- Takes the drive from a small servo's motor. Datum: the deck beneath it, z up, mm.
- Motor pinion: brass, 8 teeth, module 0.3, shifted out by 0.5, at z = -0.3 to 1.2, 7.5 from this wheel's axis. The motor's place may err more than that of the other axes. Reduction 5.25.
- It sits on a steel pinion that comes from above: 11 teeth, module 0.3, shifted out by 0.5, tips turned to 3.7, roots 2.85. The seat runs from z = 0.15 to 1.55.
- The rim runs through a channel 1.4 high, between walls 13.3 apart. Within 4.7 of the axis it's open to z = 1.9, where another wheel turns.
- End float 0.15.
- Stall torque 0.023 N m; about 3,230 rpm, greased.
- 3,000 needed each year.

Eight teeth times 5.25 makes 42. Shifted in by 0.5 they measure 12.9 mm over the tips, 0.2 mm clear of each wall.

The tooth force is only 0.023 N m / 6.3 mm = 3.7 N. The teeth are 0.46 mm thick at the root. On a rim 1 mm wide, that force at their tips, 0.55 mm further out, bends them by 6 × 3.7 × 0.55 / 0.46² = 58 MPa, so brass C360 is still enough. It cuts easily and needs no heat treatment.

The channel keeps the rim thin, but a hole just 1 mm long would guide the pinion poorly. A hub 5 mm across makes the seat 1.4 mm long. It stands inside the open middle, 0.35 mm below the wheel overhead, and still 0.2 mm below it at the end of its float.

The hole is broached with the pinion's own tooth form. It presses on the tips by 0.02 mm while the flanks slip in, so the teeth carry the torque. A countersink on top leads the pinion in.

The wheel's teeth are cut 0.06 mm thin, which keeps the mesh free when the motor sits slightly off its place.

The model, in CadQuery:

```python
"""First wheel. Its origin is on its axis at its underside, 0.15 above the deck; z is up."""

import math
import cadquery as cq

SEAT_LEAD_IN = 0.3
MODULE, LAST_MODULE = 0.3, 0.4  # the three fast stages take the finest hob
BACKLASH = {MODULE: 0.01, LAST_MODULE: 0.015}  # off the teeth of the pinions and the output gear
WHEEL_BACKLASH = {1: 0.06, 2: 0.03, 3: 0.025}  # off the wheels' teeth, most at the motor; with the play on the pins, 0.6 degrees at the output
PRESSURE_ANGLE, SHIFT, TIP_TRIM, ROOT_ROUND = 20, 0.5, 0.1, 0.3  # pinions are shifted out, wheels as far in
WHEEL_Z = {1: 42, 2: 36, 3: 38}
PINION_Z = {1: 11, 2: 9, 3: 10}
PINION_M = {1: MODULE, 2: MODULE, 3: LAST_MODULE}
WHEEL_W, SEAT_L, HUB_D = {1: 1, 2: 1.4, 3: 1.6}, {1: 1.4, 2: 1.8, 3: 1.6}, {1: 5, 2: 8.4}
DISH_D, DISH = 7, {1: 0, 2: 1.6, 3: 0}  # wheel 2 is hollow underneath
WHEEL_L = {n: DISH[n] + SEAT_L[n] for n in SEAT_L}
SEAT_STEP, SEAT_PRESS, FLANK_PLAY, PILOT_OVER = {1: 0.4, 2: 0.4, 3: 0.6}, 0.02, 0.02, 0.3  # the tips of the teeth press, their flanks slip in


def polar(radius, angle):
    return radius * math.cos(angle), radius * math.sin(angle)


def tip_d(teeth, shift, module=MODULE):
    return module * (teeth + 2 + 2 * shift) - (TIP_TRIM if shift > 0 else 0)


def root_d(teeth, shift, module=MODULE):
    return module * (teeth - 2.5 + 2 * shift)


def pinion_d(n):
    return tip_d(PINION_Z[n], SHIFT, PINION_M[n])


def seat_d(n):
    return pinion_d(n) - SEAT_STEP[n]


def pilot_d(n):
    return root_d(PINION_Z[n], SHIFT, PINION_M[n]) + PILOT_OVER


def gear_outline(teeth, shift, module=MODULE, outside=None, inside=None, fuller=0.0):
    """Involute teeth, the first on +x."""
    pressure = math.radians(PRESSURE_ANGLE)
    tip, root = (outside or tip_d(teeth, shift, module)) / 2, (inside or root_d(teeth, shift, module)) / 2
    base = module * teeth / 2 * math.cos(pressure)
    thickness = module * (math.pi / 2 + 2 * shift * math.tan(pressure)) - BACKLASH[module] + fuller

    def half_angle(radius):
        roll = math.acos(min(1, base / radius))
        return thickness / (module * teeth) + math.tan(pressure) - pressure - math.tan(roll) + roll

    bottom = root if inside else root + ROOT_ROUND * module
    start = max(base, bottom)
    flank = [(r, half_angle(r)) for r in (start + (tip - start) * (k / 4) ** 1.5 for k in range(5))]
    foot, land, pitch = flank[0][1], flank[-1][1], 2 * math.pi / teeth
    outline = cq.Workplane("XY").moveTo(*polar(bottom, -foot))
    for middle in (k * pitch for k in range(teeth)):
        if bottom < start:
            outline = outline.lineTo(*polar(start, middle - foot))
        outline = (
            outline.spline([polar(r, middle - angle) for r, angle in flank[1:]], includeCurrent=True)
            .threePointArc(polar(tip, middle), polar(tip, middle + land))
            .spline([polar(r, middle + angle) for r, angle in reversed(flank[:-1])], includeCurrent=True)
        )
        if bottom < start:
            outline = outline.lineTo(*polar(bottom, middle + foot))
        outline = outline.threePointArc(polar(root, middle + pitch / 2), polar(bottom, middle + pitch - foot))
    return outline.close()


def toothed_hole(n):
    return gear_outline(PINION_Z[n], SHIFT, PINION_M[n], seat_d(n) - SEAT_PRESS, pilot_d(n), FLANK_PLAY)


n = 1

teeth, hole = gear_outline(WHEEL_Z[n], -SHIFT, fuller=BACKLASH[MODULE] - WHEEL_BACKLASH[n]), toothed_hole(n)
gear = teeth.extrude(WHEEL_W[n])
if n in HUB_D:
    gear = gear.union(cq.Workplane("XY").circle(HUB_D[n] / 2).extrude(WHEEL_L[n]))
if DISH[n]:
    gear = gear.cut(cq.Workplane("XY").circle(DISH_D / 2).extrude(DISH[n]))
# The hole is countersunk on the side from which the pinion comes
mouth, inward = (0, 1) if n == 3 else (WHEEL_L[n], -1)
countersink = cq.Solid.makeCone(
    pilot_d(n) / 2 + SEAT_LEAD_IN,
    pilot_d(n) / 2 - SEAT_LEAD_IN,
    2 * SEAT_LEAD_IN,
    cq.Vector(0, 0, mouth),
    cq.Vector(0, 0, inward),
)
gear = gear.cut(cq.Workplane(obj=countersink)).cut(hole.extrude(WHEEL_L[n]))

result = gear
```
